The output of a robot joint needs a flange that carries the next link. Depths are measured inward from the joint plane.
- The link has a 106 mm recess that reaches 2.5 mm outward of the plane, with ten M4 bolts standing on a 92 mm circle, the first 18° from the reference axis. Their 8 mm washers seat at 3.5 mm. Bolts stay in when the link comes off; a notch 2 mm wide and 1.8 mm deep in the recess's 1.5 mm rim, 80° from the reference axis, sets the angle.
- A bearing's inner ring, 60 mm bore and 13 mm wide, begins at 12 mm. A steel hub behind it ends at 14 mm and has sixteen M4 threads on a 49 mm circle, the first on the reference axis. Each screw is preloaded to 6.7 kN, squeezes the ring and lies below the outer face.
- A 4 mm dowel sits at radius 17.5 mm, 22.5° round.
- A 70 mm lip seal runs from 6.7 to 11.7 mm.
- A 13 mm wire sleeve on the axis ends at 1.5 mm.
- Peak torque 150 N m.
- 6,000 a year.

The screws choose the material. A head's bearing face, 6.53 mm wide at the least, covers 17.6 mm² round a 4.5 mm hole, so 6.7 kN gives 381 MPa. That would yield 6061-T6 (276 MPa); 7075-T6 (503 MPa) takes it. The piece is turned from bar, then its holes are milled.

A 59.97 mm spigot centres the bearing's ring. It ends at 13.85 mm, 0.15 short of the hub, so the screws squeeze the ring and not the flange's end. Friction on the ring then holds 16 x 6,700 x 0.1 x 0.032 = 343 N m, over twice the peak.

The 70 mm shoulder that presses on the ring is also the seal's track. Bare 7075-T6, at about 150 HB, is too soft for that: a lip wants some 45 HRC, and would wear a groove that leaks. So this track is hard-anodised 0.04 mm thick and polished to Ra 0.4. Half the coat grows outward, so the track is turned to 69.96 mm and finishes at 70 mm. On the spigot the same 0.02 mm a side would use up the 0.015 mm of play in the bearing's ring, so all but the track is masked. Outside it is a 105.9 mm disc, 6 mm thick, with keyholes: 9 mm eyes and 4.5 mm slots over 12°. An M2 thread in its edge takes the locating screw. Counterbores 4.5 mm deep hide the heads, and a dish 38 mm wide sets the sleeve's mouth 4 mm back from the face.

CAD program (CadQuery, mm):

```python
"""Large output flange."""

import math
import cadquery as cq

PILOT = 2.5  # depth of the recess that centres a keyhole flange
BAND = 1.5  # thickness of the rim round the link's recess
FIT = 0.015
EASY = 0.05
NIP = 0.15  # the output bearing stands proud of its seats by more than its width's tolerance, so that the screws squeeze its rings
LEAD_IN = 0.5
END_R, RING, FLANGE = 54.5, 12, 6
BOLTS, BOLT_R, EYE, TWIST = 10, 46, 9, 12
ALIGN = 80
ALIGN_M, ALIGN_LENGTH, ALIGN_SUNK = 2, 6, 0.7  # the alignment screw, and its axis below the rim
ALIGN_PITCH = 0.4
CROSS_D = 60
OUT_SEAL_D = 70
DISH_R, DISH_DEPTH = 19, 4
M = 4
CLEAR = 4.5
FLANGE_SCREWS, FLANGE_SCREWS_R = 16, 24.5
DOWEL_D, DOWEL_R, DOWEL_ANGLE = 4, 17.5, 22.5
TUBE_D = 13


def polar(r, angle):
    return r * math.cos(math.radians(angle)), r * math.sin(math.radians(angle))


# The screw is set with thread lock, flush with the outside of the link's rim, so its outer end stands in the rim's notch:
# it clocks the coupling, which can't twist back.
# A blind thread has its pilot hole below it.
thread_depth = ALIGN_LENGTH - BAND + 2 * ALIGN_PITCH
alignment_hole = (
    cq.Workplane("YZ", origin=(END_R - BAND, 0, -ALIGN_SUNK))
    .circle(ALIGN_M / 2)
    .extrude(-thread_depth)
    .moveTo(0, 0)
    .circle(ALIGN_M / 2 - ALIGN_PITCH / 2)
    .extrude(-thread_depth - 1.6 * ALIGN_PITCH)
    .rotate((0, 0, 0), (0, 0, 1), ALIGN)
)

# Eyes that pass the bolts' heads and washers, and the slots that the flange is twisted home in
inner, outer = BOLT_R - CLEAR / 2, BOLT_R + CLEAR / 2
eye = cq.Workplane("XY", origin=(0, 0, -PILOT)).moveTo(*polar(BOLT_R, TWIST)).circle(EYE / 2).extrude(FLANGE)
keyhole = (
    cq.Workplane("XY", origin=(0, 0, -PILOT))
    .moveTo(outer, 0)
    .threePointArc(polar(outer, TWIST / 2), polar(outer, TWIST))
    .lineTo(*polar(inner, TWIST))
    .threePointArc(polar(inner, TWIST / 2), (inner, 0))
    .threePointArc((BOLT_R, -CLEAR / 2), (outer, 0))
    .close()
    .extrude(FLANGE)
    .union(eye)
)

# Finished sizes. The seal's track is hard-anodised 0.04 thick and polished to Ra 0.4, with all else masked.
rim, back, hole, seat = END_R - BAND - EASY, FLANGE - PILOT, TUBE_D / 2 + 0.5, CROSS_D / 2 - FIT
track = OUT_SEAL_D / 2
top = RING + 2 - NIP
dish_z = DISH_DEPTH - PILOT
profile = [
    (DISH_R, -PILOT + LEAD_IN),
    (DISH_R + LEAD_IN, -PILOT),
    (rim - LEAD_IN, -PILOT),
    (rim, -PILOT + LEAD_IN),
    (rim, back - 0.3),
    (rim - 0.3, back),
    (track, back),
    (track, RING - LEAD_IN),
    (track - LEAD_IN, RING),
    (seat, RING),
    (seat, top - LEAD_IN),
    (seat - LEAD_IN, top),
    (hole, top),
    (hole, dish_z + 0.8),
    (hole + 0.8, dish_z),
    (DISH_R, dish_z),
]
flange = cq.Workplane("XZ").polyline(profile).close().revolve(360, (0, 0), (0, 1))

for k in range(BOLTS):
    flange = flange.cut(keyhole.rotate((0, 0, 0), (0, 0, 1), (180 + 360 * k) / BOLTS))
flange = flange.cut(alignment_hole)

# Flange screws, counterbored from the joint's side, and the dowel
flange = (
    flange.copyWorkplane(cq.Workplane("YX", origin=(0, 0, -PILOT)))
    .polarArray(FLANGE_SCREWS_R, 0, 360, FLANGE_SCREWS)
    .cboreHole(CLEAR, 1.5 * M + 1.5, M + 0.5)
    .copyWorkplane(cq.Workplane("XY"))
    .moveTo(*polar(DOWEL_R, DOWEL_ANGLE))
    .circle(DOWEL_D / 2)
    .cutThruAll()
)

result = flange
```
